A boat thruster needs a permanent plate with its type and serial number. The place for it is the side of the painted aluminium mounting socket, a convex face of 115 mm radius about a vertical axis. The free area is 37 mm high and 140 mm long, measured round the curve. Two M4 threads for button-head screws lie level, 64 mm apart along the curve, 16 mm above the area's lower edge. The plate lives in flowing salt water, where weed and rope drag past it, and carries no load. A zinc anode on the thruster protects the socket. We need 120 a year.

Salt water rules out plain steel, and a plastic plate would wear under passing rope, so this is 1 mm stainless 316. It is laser cut flat and then rolled to 115 mm radius, so that it lies against the socket along its whole length and leaves no edge for a rope to lift. In salt water stainless steel makes bare aluminium beside it corrode; the paint and the anode hold that off, as long as the anode is renewed in time, and the screws go in with anti-seize.

The outline is 88 mm long and 25 mm high. With its middle 16 mm above the lower edge of the free area, it keeps 3.5 mm below and 8.5 mm above. The ends are full rounds of 12.5 mm radius, almost concentric with the screws, so there are no corners to catch weed. The two 4.5 mm holes leave nearly 10 mm of metal to each end, and about 56 mm stay clear between the 7.6 mm screw heads for the text. A blank plate would tell neither type nor serial number, and print would wear off under passing rope, so both are engraved in this space while the plate is flat, in letters 4 mm high and 0.2 mm deep. They stand in two lines, the longer one under 50 mm, and 0.8 mm of steel stays beneath them. The serial number, here 001, changes from plate to plate.

The part in build123d (millimetres):

```python
"""Nameplate. Rolled to the socket's flank; its middle lies on +X."""

from math import degrees
from build123d import *

CLEARANCE = {4: 4.5, 5: 5.5, 6: 6.6, 8: 9.0}
OVAL_L, OVAL_W, NOSE_R = 170, 110, 40
NOSE_Y = OVAL_L / 2 - NOSE_R
FLANK_R = ((OVAL_W / 2) ** 2 + NOSE_Y**2 - NOSE_R**2) / (OVAL_W - 2 * NOSE_R)
PLATE_L = 88
PLATE_W = 25
PLATE_T = 1
PLATE_SCREW_S = 32
PLATE_TEXT = ("POD 22 kW 96 V", "No. 001")  # type, and the serial number, which changes from plate to plate
TEXT_SIZE, TEXT_ROW, TEXT_DEPTH = 5.6, 4, 0.2  # this font size makes capitals 4 mm high


def section(*points):
    """A closed (r, z) outline to revolve about Z."""
    with BuildSketch(Plane.XZ) as outline:
        Polygon(*points, align=None)
    return outline.sketch


def band(r0, r1, z0, z1):
    return section((r0, z0), (r1, z0), (r1, z1), (r0, z1))


def radial(r, angle, z, inward=True):
    """A place on a cylinder about Z, its own z pointing to the axis or away from it."""
    return Rot(0, 0, angle) * Pos(r, 0, z) * Rot(0, -90 if inward else 90, 0)


def arc_piece(outline, angle):
    """An outline revolved through an angle, with its middle on +X."""
    with BuildPart(mode=Mode.PRIVATE) as piece:
        revolve(outline.rotate(Axis.Z, -angle / 2), Axis.Z, angle)
    return piece.part


straight, sheet = degrees((PLATE_L - PLATE_W) / FLANK_R), band(FLANK_R, FLANK_R + PLATE_T, -PLATE_W, PLATE_W)
with BuildPart() as letters:  # engraved while the plate is flat, and drawn here as they lie once it is rolled
    with BuildSketch(Plane.YZ):
        for line, z in zip(PLATE_TEXT, (TEXT_ROW, -TEXT_ROW)):
            with Locations((0, z)):
                Text(line, TEXT_SIZE)
    extrude(amount=FLANK_R + 2 * PLATE_T)
    Cylinder(FLANK_R + PLATE_T - TEXT_DEPTH, 2 * PLATE_W, rotation=(0, 0, 180), mode=Mode.SUBTRACT)
with BuildPart() as plate:
    add(arc_piece(band(FLANK_R - 2 * PLATE_T, FLANK_R + 2 * PLATE_T, -PLATE_W / 2, PLATE_W / 2), straight))
    with Locations(radial(FLANK_R, -straight / 2, 0), radial(FLANK_R, straight / 2, 0)):
        Cylinder(PLATE_W / 2, 6 * PLATE_T)
    revolve(sheet, Axis.Z, mode=Mode.INTERSECT)
    with Locations(*[radial(FLANK_R, degrees(s / FLANK_R), 0) for s in (-PLATE_SCREW_S, PLATE_SCREW_S)]):
        Cylinder(CLEARANCE[4] / 2, 4 * PLATE_T, mode=Mode.SUBTRACT)
    add(letters.part, mode=Mode.SUBTRACT)

result = plate.part
```
